- One of two hinged blades of a 15 x 5.2 inch drone propeller that turns clockwise seen from above.
- Duty: the pair gives about 13 N at 4,900 rpm for most of a flight, and 26 N at 7,000 rpm.
- Hinge: a 6 mm post, 18 mm from the shaft, between two plates 5 mm apart. A spring washer takes 0.6 mm of that height.
- A round boss, 20 mm across, stands on the shaft's axis between the same plates. The blade must swing past it to about 90 degrees either way for packing.
- Spin throws the blade out straight; the washer adds only light friction.
- The next propeller's tips pass about 16 mm away, so the diameter may not grow.
- Students break blades, and pairs are matched by weight.
- 1,600 a year, plus spares; dry weather.

A twisted aerofoil needed by the thousand, with repeatable weight, calls for injection moulding. PA6 with 30 % glass gives the stiffness.

Centrifugal pull sizes the root. At about 15 g, centred 88 mm from the shaft, 7,000 rpm gives 0.015 x 0.088 x 733² = about 700 N. The eye is 15 mm wide, 4.4 mm thick and bored 6.2 mm, so its net section of 39 mm² sees 18 MPa on average.

The eye's 7.5 mm radius passes the boss with 0.5 mm to spare, and the blade swings about 103 degrees each way before it touches.

The tip lies 172 mm from the hinge, which makes 380 mm across the pair. The chord reaches 35 mm with 4 % camber, and the slope follows a 132 mm pitch. Thickness falls from 4.4 mm at the root to 1.3 mm at the tip. The edges end in flats of at least 0.8 mm, so the nylon fills them.

The part in FreeCAD (millimetres):

```python
"""Blade CW. The origin is on the hinge's axis, at half the eye's thickness. x runs out to the tip and z up; with the blade out straight, the shaft is at x = -18."""

import math
import FreeCAD as App
import Part
from FreeCAD import Vector

WAVE_GAP = 0.6  # fitted height of the wave washers, which stand 1.5 free
PROP_PITCH, BLADE_PIVOT, BLADE_ROOT_W, BLADE_POST_D, BLADE_PLAY = 132, 18, 15, 6, 0.2
YOKE_GAP = 5
BLADE_ROOT_T = YOKE_GAP - WAVE_GAP
CAMBER = 0.04
STATIONS = (0, 0.06, 0.18, 0.35, 0.55, 0.78, 1)  # shares of the chord
BLADE = (
    (10, BLADE_ROOT_W / 2, -BLADE_ROOT_W / 2, BLADE_ROOT_T, BLADE_ROOT_T, 0), (25, 9, -11, 4.2, 2, 0.5), (40, 11, -18, 3.8, 0.9, 0.9),
    (56, 12, -22, 3.4, 0.8, 1), (72, 12.5, -22.5, 3.1, 0.8, 1), (88, 12, -22, 2.8, 0.8, 1), (104, 11.5, -20.5, 2.5, 0.8, 1),
    (120, 11, -18.5, 2.2, 0.8, 1), (136, 10, -16, 1.9, 0.8, 1), (151, 8.5, -13, 1.7, 0.8, 1), (164, 6, -9.5, 1.5, 0.8, 1), (172, 3, -5, 1.3, 0.8, 1),
)
SIDES = (1, -1)


def blade_slope(row):
    return row[5] * PROP_PITCH / (2 * math.pi * (row[0] + BLADE_PIVOT))


def mean_line(row, hand):
    """The cambered middle of a section, sheared to its pitch."""
    _, lead, trail, _, _, share = row
    places = [(lead + (trail - lead) * s, 4 * s**0.75 * (1 - s**0.75)) for s in STATIONS]
    return [(hand * y, y * blade_slope(row) + share * CAMBER * (lead - trail) * arch) for y, arch in places]


def spline(points):
    curve = Part.BSplineCurve()
    curve.interpolate(points)
    return curve.toShape()


def aerofoil(row, hand):
    """A section about its mean line, with a land at each edge."""
    x, _, _, thick, land, _ = row
    halves = [land / 2 + (thick - land) * 2 * s**0.65 * (1 - s**0.65) for s in STATIONS]
    back, face = ([Vector(x, y, z + side * half) for (y, z), half in zip(mean_line(row, hand), halves)] for side in SIDES)
    return Part.Wire([
        spline(back),
        Part.LineSegment(back[-1], face[-1]).toShape(),
        spline(face[::-1]),
        Part.LineSegment(face[0], back[0]).toShape(),
    ])


def make_blade_ccw():
    blade = Part.makeLoft([aerofoil(row, 1) for row in BLADE], True, False, False, 8)

    x, r, z = BLADE[0][0], BLADE_ROOT_W / 2, -BLADE_ROOT_T / 2
    outline = Part.Wire([
        Part.Arc(Vector(0, r, z), Vector(-r, 0, z), Vector(0, -r, z)).toShape(),
        Part.LineSegment(Vector(0, -r, z), Vector(x, -r, z)).toShape(),
        Part.LineSegment(Vector(x, -r, z), Vector(x, r, z)).toShape(),
        Part.LineSegment(Vector(x, r, z), Vector(0, r, z)).toShape(),
    ])
    root = Part.Face(outline).extrude(Vector(0, 0, BLADE_ROOT_T))
    root = root.cut(Part.makeCylinder((BLADE_POST_D + BLADE_PLAY) / 2, BLADE_ROOT_T + 2, Vector(0, 0, z - 1)))
    return blade.fuse(root)


result = make_blade_ccw().mirror(Vector(0, 0, 0), Vector(0, 1, 0))
Part.show(result)
```
